Please design the enclosure for the electrics under a desktop pneumatic press, 300 a year. The press table is its lid. Measure x back from the tool's axis, y to the left, z up from the panel's lip.

- **Table:** underside z = 61, edges y = ±150, M5 threads at (154, ±88).
- **Control panel:** closes the front at x = -83.5. Its lip carries the enclosure; M4 studs stand at (-73, ±55). Its controls, some of them wired first, keep within x = -20 and y = ±89.
- **Feet:** stay within y = ±99.
- **Inside:** 230 V supply, 78 × 51 × 28 mm, needing air; relay 80 × 22.5 mm, standing 101 mm off its rail's mounting face.
- **Rear:** inlet cut-out 27.5 × 32 mm at y = -50, z = 33.5; 12.4 mm gland hole at y = 67, z = 39.5.
- **Button wires:** both sides, x = -24, z = 28.5.
- **Earth:** four points, one outside.

Contents weigh 0.4 kg. Expect dust and metal chips.

The 230 V parts must be enclosed, and the earth points call for metal. I fold it from 1.52 mm DC01, since 300 a year need only a laser and a press brake. It is powder coated, with the earth seats masked.

The front stays open because the controls reach in there and the panel closes it. Two open slots, 5 mm wide, slide onto the M4 studs once the timer and emergency stop are wired. At 184 mm wide, the side walls clear the panel's controls by about 1.5 mm and stay inside the feet.

The relay is too deep to stand under the table, so its rail goes on the left wall and it lies across. That leaves 22 mm beside the supply for two earth studs.

The rear flange turns outward, so its screws are reached from below. It widens to 192 mm to surround them. The side walls stop 2 mm short of the table, so they cannot hold the flange off.

The 3 mm vents are in the right wall, 58 mm inside the table's edge, away from falling chips.

CAD program (build123d, mm):

```python
"""Electrics tray. Closes the live parts in under the table; its underside is z = 0, on the ram's axis."""

from build123d import *

PX = (1, 0, 0)
PY = (0, 1, 0)
NY = (0, -1, 0)
PZ = (0, 0, 1)
SIDES = (-1, 1)
M3 = 3
M4 = 4
M5 = 5
M6 = 6
M8 = 8
CLEARANCE = {M3: 3.4, M4: 4.5, M5: 5.5, M6: 6.6, M8: 9}
PLATE_T = 9.53
SHEET_T, BEND_R = 1.52, 1.5
TABLE_L = 250
TABLE_TOP = 75
TABLE_FRONT = -85
TABLE_Z = TABLE_TOP - PLATE_T
TABLE_REAR = TABLE_FRONT + TABLE_L
EDGE_INSET = 11
TRAY_HOLE_Y = 88
TRAY_HOLES = [(TABLE_REAR - EDGE_INSET, s * TRAY_HOLE_Y) for s in SIDES]
HOUSING_Z = 3
PANEL_Z = 33
BUTTON_X = -24
TRAY_W, TRAY_REAR, TRAY_GAP, TRAY_FLANGE_L = 184, 144, 2, 18
TRAY_Z = HOUSING_Z + SHEET_T
VENT_D, VENT_PITCH, VENT_X, VENT_Z, VENTS = 3, 5, 108, 28, (9, 7)
TRAY_STUDS = [(TABLE_FRONT + EDGE_INSET + 1, s * 55) for s in SIDES]
TRAY_SLOT_W = 5
SUPPLY_X = 70
SUPPLY_Y = -58
SUPPLY_SPAN = 55
SUPPLY_HOLES = [(SUPPLY_X + s * SUPPLY_SPAN / 2, SUPPLY_Y) for s in SIDES]
RAIL_X = 76
RAIL_Z = 36
RAIL_SPAN = 30
INLET_Y = -50
INLET_Z = 38
INLET_CUT_W = 27.5
INLET_CUT_H = 32
GLAND_Y = 67
GLAND_Z = 44
GLAND_HOLE = 12.4
GROMMET_HOLE = 16
TRAY_EARTHS = [(72, -21), (46, -21), (-35, -40)]  # on the floor, for the inlet, the supply and the housing
WALL_EARTH_X = 20
WALL_EARTH_Z = 30


def folded(plane, points, thickness=SHEET_T, radius=BEND_R):
    """Section of folded sheet along its middle line."""
    with BuildSketch(plane) as sheet:
        with BuildLine():
            FilletPolyline(*points, radius=radius + thickness / 2)
        trace(line_width=thickness)
    return sheet.sketch


def at(origin, z=PZ, x=None):
    """Places a piece with its own z (and x) along the given ways."""
    return Plane(origin, x_dir=x or (PY if z[0] else PX), z_dir=z).location


mid, half, height, bend = SHEET_T / 2, TRAY_W / 2 - SHEET_T / 2, TABLE_Z - TRAY_Z, SHEET_T + BEND_R
front, rear = TABLE_FRONT + SHEET_T + TRAY_GAP, TRAY_REAR - bend - 0.5
with BuildPart() as tray:
    walls = [(-half, height - TRAY_GAP), (-half, mid), (half, mid), (half, height - TRAY_GAP)]
    extrude(folded(Plane.YZ.offset(front), walls), rear - front, dir=PX)
    # Rear wall and its flange
    back = [(rear, mid), (TRAY_REAR - mid, mid), (TRAY_REAR - mid, height - mid), (TRAY_REAR + TRAY_FLANGE_L, height - mid)]
    extrude(folded(Plane.XZ, back), TRAY_W / 2 - bend - 0.5, both=True)
    with Locations((TRAY_REAR + TRAY_FLANGE_L, 0, height)):
        Box(TRAY_FLANGE_L - bend, 2 * TRAY_HOLE_Y + 16, SHEET_T, align=(Align.MAX, Align.CENTER, Align.MAX))
    with Locations(*[(x, y, height) for x, y in TRAY_HOLES]):
        Hole(CLEARANCE[M5] / 2 + 0.25, SHEET_T)
    with Locations(at((VENT_X, -TRAY_W / 2, VENT_Z - TRAY_Z), NY)):
        with GridLocations(VENT_PITCH, VENT_PITCH, *VENTS):
            Hole(VENT_D / 2, SHEET_T)
    # Openings for wires, studs and screws
    with Locations(at((BUTTON_X, 0, PANEL_Z - TRAY_Z), PY)):
        Hole(GROMMET_HOLE / 2)
    with Locations(*[at((RAIL_X, TRAY_W / 2, RAIL_Z + s * RAIL_SPAN / 2 - TRAY_Z), PY) for s in SIDES],
                   at((WALL_EARTH_X, TRAY_W / 2, WALL_EARTH_Z - TRAY_Z), PY)):
        Hole(M4 / 2, SHEET_T)
    with BuildSketch(Plane.YZ.offset(TRAY_REAR)):
        with Locations((INLET_Y, INLET_Z - TRAY_Z)):
            RectangleRounded(INLET_CUT_W, INLET_CUT_H, 2)
        with Locations((GLAND_Y, GLAND_Z - TRAY_Z)):
            Circle(GLAND_HOLE / 2)
    extrude(amount=-SHEET_T, mode=Mode.SUBTRACT)
    with BuildSketch():  # open slots that slide onto the housing's studs
        with Locations(*[(front, y) for _, y in TRAY_STUDS]):
            SlotCenterToCenter(2 * (TRAY_STUDS[0][0] + 1 - front), TRAY_SLOT_W)
    extrude(amount=SHEET_T, mode=Mode.SUBTRACT)
    for places, d in ((SUPPLY_HOLES, CLEARANCE[M3]), (TRAY_EARTHS, M4)):
        with Locations(*[(x, y, SHEET_T) for x, y in places]):
            Hole(d / 2, SHEET_T)

result = tray.part
```
